The right drive gearbox hangs lower than the robot's belly and needs a cover against stones and mud. Measure x from the robot's centre plane, y forward from its rear wall, z from the ground.

- Gearbox: x 112 to 188, a round of radius 50 about y 130, z 116.5.
- Belly plate: 3 mm 5052 aluminium, underside at z 100. Its opening runs from x 108 to 210.5 and from y 68 to 240. In its rear wall, at y 68, the opening goes up to z 112.
- Hull side: inner face at x 211. Its lower edge lies at z 58 from y 55 to 190, then climbs to z 103 at y 245.

The cover comes off with the belly plate. It meets stones head-on when driving forward, and water must not stand in it. Nothing may hang below z 50. We need 60 a year.

The pan has to join a 3 mm 5052 belly plate and come off with it, so I make it of the same sheet and weld it on. At 60 a year a laser-cut blank with three folds needs no tooling.

The floor's underside is at z 58, level with the hull side's edge. Its upper face at z 61 leaves 5.5 mm under the gearbox, whose lowest point is z 66.5. The inner wall stands at x 105 to 108, 4 mm from the gearbox, and its top edge meets the belly's underside for the weld.

The front is a ramp, not an upright wall: it climbs 42 mm over 55 mm, about 37 degrees, so a stone slides under. The fourth side stays open, because the hull side closes it with a 0.5 mm gap. Reliefs of 8 mm at the inner corners keep the folds apart and let water out.

CAD program (CadQuery, mm):

```python
"""Right gearbox pan."""

import math
import cadquery as cq

TUBE = 40
RAIL_X = 191
HULL_IN = RAIL_X + TUBE / 2
HULL_LOW = 103
BELLY_T = 3
BELLY_FROM = 68
PAN_IN, PAN_LOW, PAN_TO, PAN_END, PAN_TOP = 108, 58, 185, 240, 112  # a pan under each gearbox, close beside its track
BELLY_HALF = HULL_IN - 0.5


def gearbox_pan():
    """Floor, rear wall, ramp and inner wall; the hull's side closes the fourth. Its corner reliefs drain it."""
    t, low, top, wall, edge, relief = BELLY_T, PAN_LOW, HULL_LOW - BELLY_T, PAN_IN - BELLY_T, PAN_IN + 0.5, 8
    step, root = low + relief, wall + relief
    bend = 2 * t  # outside radius, for an inside radius of t
    slope = math.atan2(top - low, PAN_END - PAN_TO)
    setback = bend * math.tan(slope / 2)
    length = math.hypot(PAN_END - PAN_TO, top - low)
    ramp_step = relief / math.sin(slope)

    def on_ramp(along, inward=0):
        return (
            PAN_TO + along * math.cos(slope) - inward * math.sin(slope),
            low + along * math.sin(slope) + inward * math.cos(slope),
        )

    # rear wall, floor and ramp
    body = (
        cq.Workplane("YZ", origin=(edge, 0, 0))
        .moveTo(BELLY_FROM, PAN_TOP)
        .lineTo(BELLY_FROM, low + bend)
        .tangentArcPoint((BELLY_FROM + bend, low), relative=False)
        .lineTo(PAN_TO - setback, low)
        .tangentArcPoint(on_ramp(setback), relative=False)
        .lineTo(*on_ramp(length))
        .lineTo(*on_ramp(length, t))
        .lineTo(*on_ramp(setback, t))
        .tangentArcPoint((PAN_TO - setback, low + t), relative=False)
        .lineTo(BELLY_FROM + bend, low + t)
        .tangentArcPoint((BELLY_FROM + t, low + bend), relative=False)
        .lineTo(BELLY_FROM + t, PAN_TOP)
        .close()
        .extrude(BELLY_HALF - edge)
    )

    # corner reliefs
    reliefs = (
        cq.Workplane("YZ", origin=(edge, 0, 0))
        .polyline([
            (BELLY_FROM, step),
            (BELLY_FROM, low),
            (PAN_TO, low),
            on_ramp(ramp_step),
            on_ramp(ramp_step, t),
            (BELLY_FROM + t, step),
        ])
        .close()
        .extrude(root - edge)
    )
    floor_edge = cq.Workplane("XY", origin=(wall + bend, BELLY_FROM + bend, low)).box(
        root - wall - bend, PAN_TO - setback - BELLY_FROM - bend, t, centered=False
    )

    # inner wall and its bend
    inner_bend = (
        cq.Workplane("XZ", origin=(0, PAN_TO - relief, 0))
        .moveTo(root, low)
        .lineTo(wall + bend, low)
        .tangentArcPoint((wall, low + bend), relative=False)
        .lineTo(wall, step)
        .lineTo(wall + t, step)
        .lineTo(wall + t, low + bend)
        .tangentArcPoint((wall + bend, low + t), relative=False)
        .lineTo(root, low + t)
        .close()
        .extrude(PAN_TO - BELLY_FROM - 2 * relief)
    )
    inner = (
        cq.Workplane("YZ", origin=(wall, 0, 0))
        .polyline([(BELLY_FROM, step), on_ramp(ramp_step), on_ramp(length), (BELLY_FROM, top)])
        .close()
        .extrude(t)
    )
    return body.cut(reliefs).union(floor_edge).union(inner_bend).union(inner)


result = gearbox_pan()
```
